On the outside of a robot's spray turret, a waterproof servo and its mount stand on an upright steel wall, and need protection from knocks and prying fingers. Datum: the servo's output axis on the wall's face. The mount is 14 mm thick, 49 mm wide, and reaches 21 mm up and 39 down, narrowing to 28 mm wide below; its upper corners are cut back. The servo stands out to 43.5 mm. Its lead comes through a 7 mm hole 19 mm to one side and 42 down. The wall is flat from 50 mm below the axis to 30 above, and has M3 threads at ±23 across, 28 down. Two screw heads, 5.7 mm wide, at ±26 across and 24 up, must stay clear. Sun and rain reach the part; 150 a year are needed.

The servo is sealed already, so a plain box without a gasket will do. I print it in PA12 powder: at 150 a year a mould would not pay, and nylon takes a knock without cracking. Bare nylon grows brittle in the sun, so the cover is painted outside.

The box is 60 mm wide and runs from 49 mm below the axis to 24 above, which keeps its rim on the flat of the wall and takes in the lead's hole. It is 47 mm deep with walls of 2.5 mm, so the servo has 1 mm behind it.

The upper corners are rounded to 20 mm. Inside, they follow the cut corners of the mount; outside, they pass the two screw heads.

Two 10 mm pillars run the full depth beside the narrow part of the mount. The screws go down 6.4 mm wells in them and seat 6 mm from the wall, so short M3 × 10 screws hold a deep cover and little plastic is clamped. A 1 mm chamfer breaks the outer edge.

CAD program (CadQuery, mm):

```python
"""Servo cover."""

import cadquery as cq

CHEEK_W = 60
CHEEK_T = 6
CHEEK_Z = (-49, 24)
COVER_T, COVER_WALL, COVER_SCREWS = 47, 2.5, [(x, -28) for x in (-23, 23)]
CLEAR = {3: 3.4, 4: 4.5, 5: 5.5, 6: 6.6, 8: 9}

CHEEK_H = CHEEK_Z[1] - CHEEK_Z[0]
CHEEK_MID = (CHEEK_Z[0] + CHEEK_Z[1]) / 2

cover = (
    cq.Workplane("XY")
    .center(0, CHEEK_MID)
    .rect(CHEEK_W, CHEEK_H)
    .extrude(COVER_T)
    .edges("|Z and <Y").fillet(2)
    .edges("|Z and >Y").fillet(20)
    .faces(">Z").edges().chamfer(1)
)

cavity = (
    cq.Workplane("XY")
    .center(0, CHEEK_MID)
    .rect(CHEEK_W - 2 * COVER_WALL, CHEEK_H - 2 * COVER_WALL)
    .extrude(COVER_T - COVER_WALL)
    .edges("|Z and >Y").fillet(20 - COVER_WALL)
)

bosses = cq.Workplane("XY").pushPoints(COVER_SCREWS).circle(5).extrude(COVER_T - 1)
screw_holes = cq.Workplane("XY").pushPoints(COVER_SCREWS).circle(CLEAR[3] / 2).extrude(COVER_T)
head_holes = (
    cq.Workplane("XY", origin=(0, 0, CHEEK_T))
    .pushPoints(COVER_SCREWS)
    .circle(3.2)
    .extrude(COVER_T)
)

result = cover.cut(cavity).union(bosses).cut(screw_holes).cut(head_holes)
```
